- The job: tie the lower edge of a cabinet's side panel to the base it stands on. There is one on the left and one on the right.
- Datum: the corner where the panel's inner face meets the top of the base, midway between the two screws.
- Base: two 5.5 mm holes, 11 mm in from the panel and 22 mm either side of the datum. M4 screws come up through them from below. They must tighten from below alone, with no spanner inside.
- Side panel: flat 1.5 mm steel, painted after all joining is done. Nothing may show on its outside.
- Along the corner, other flanges leave 47 mm free towards the front and 45 mm towards the rear.
- Load: 60 N pull at each screw, when the filled tester is lifted by its cabinet.
- Yearly need: 600.

Both faces are flat and square to each other, so an equal angle does it: 1.5 mm DC01 steel, laser cut with one bend, and legs of 18 mm. The upright leg is spot-welded to the panel, which leaves no screw heads outside, and is painted with it.

The screws must tighten from below alone, so the lower leg has two 5.4 mm holes for self-clinching M4 nuts, 11 mm from the corner. The base's wide holes take up the scatter of the welded cabinet.

A pull of 60 N acts 8.5 mm from the start of the bend, which makes 510 N·mm. If 40 mm of the length carries it, the section modulus is 15 mm³ and the stress 34 MPa. The length of 86 mm gives each nut about that much, and leaves 2 mm or more to the flanges at either end.

The part in CadQuery (millimetres):

```python
"""Floor angle. The origin is the corner midway between the screws; the length runs along z, the leg along x lies on the base, and y is up in the tester."""

import cadquery as cq

SHEET, BEND = 1.5, 1  # painted sheet and its inside radius
FLANGE, FLANGE_HOLE = 18, 11  # width of each leg, and the screws from the outer corner
FLOOR_ANGLE_L = 86
FLOOR_ANGLE_HOLES = (-22, 22)
CLINCH_HOLE = 5.4

strip = (
    cq.Workplane("XY")
    .polyline([(0, 0), (FLANGE, 0), (FLANGE, SHEET), (SHEET, SHEET), (SHEET, FLANGE), (0, FLANGE)])
    .close()
    .extrude(FLOOR_ANGLE_L / 2, both=True)
)

# the bend, outside and inside
strip = strip.edges("|Z").edges(cq.selectors.NearestToPointSelector((0, 0, 0))).fillet(BEND + SHEET)
strip = strip.edges("|Z").edges(cq.selectors.NearestToPointSelector((SHEET, SHEET, 0))).fillet(BEND)

result = (
    strip.copyWorkplane(cq.Workplane("XZ"))
    .pushPoints([(FLANGE_HOLE, z) for z in FLOOR_ANGLE_HOLES])
    .hole(CLINCH_HOLE)
)
```
